- What it does: guides a thin rod where it leaves a vacuum actuator, and lets the chamber pump out the bellows behind it.
- Rod: stainless, 3.94 mm, 18 mm strokes at 8.3 mm/s, one million of them.
- Seat: 6 mm bore. Measured from the shoulder at its inner end, a snap ring closes it 3.6 mm away.
- Openings: 5 mm through the shoulder, 5.3 mm through the snap ring.
- Side load: about 1.5 N.
- No lubricant; vacuum and corrosive gas; up to 50 °C.
- Fitted by hand after all welding.
- Quantity: 1,500 a year.

Grease is ruled out and the gas is corrosive, so the bushing is PTFE, which runs dry. The load is light: the flutes leave about 2.7 mm of the bore's 4 mm width to bear on, and 1.5 N on 2.7 x 3.5 mm is about 0.16 MPa. Wear over a million strokes still has to be tested.

Outside and bore are turned in one chucking to stay coaxial. The outside is 5.97 mm, a slip fit, because a press fit would close the bore of so soft a piece. Shoulder and snap ring hold it endways at 3.5 mm long. The 4 mm bore gives the rod 0.06 mm of play.

That gap alone would pump slowly. Three flutes of 1.5 mm, centred 1.55 mm from the axis, open into the bore. They reach 2.3 mm out, inside both end openings, and leave about 0.7 mm of wall behind them. Chamfers at one end lead it into its seat.

The part in FreeCAD (millimetres):

```python
"""Rod bushing. Z runs from its end at the snap ring, z = 0, to its chamfered end, which goes in first and meets the shoulder."""

import FreeCAD as App
import Part
from FreeCAD import Vector

BREAK = 0.2  # chamfers on small pieces
SLIP = 0.03  # clearance in the seat, taken off the bushing's outside
RING_BORE = 6
BUSHING_L = 3.5  # a slip fit, shut in between a shoulder and the retaining ring
BUSHING_VENT_D, BUSHING_VENT_AT = 1.5, 1.55
ROD_D = 4

outside = RING_BORE - SLIP
bushing = Part.makeCylinder(outside / 2, BUSHING_L)
bushing = bushing.cut(Part.makeCylinder(ROD_D / 2, BUSHING_L + 2, Vector(0, 0, -1)))
rims = [e for e in bushing.Edges if e.BoundBox.ZMin > BUSHING_L - 1e-4]
bushing = bushing.makeChamfer(BREAK, rims)

# The bore's seam goes where a flute removes it, and the flutes' seams face the open bore
bushing = bushing.rotated(Vector(0, 0, 0), Vector(0, 0, 1), 90)
vent = Part.makeCylinder(BUSHING_VENT_D / 2, BUSHING_L + 2, Vector(-BUSHING_VENT_AT, 0, -1))
for angle in (-90, 30, 150):
    bushing = bushing.cut(vent.rotated(Vector(0, 0, 0), Vector(0, 0, 1), angle))  # three flutes vent the bellows to the chamber

result = bushing
Part.show(result)
```
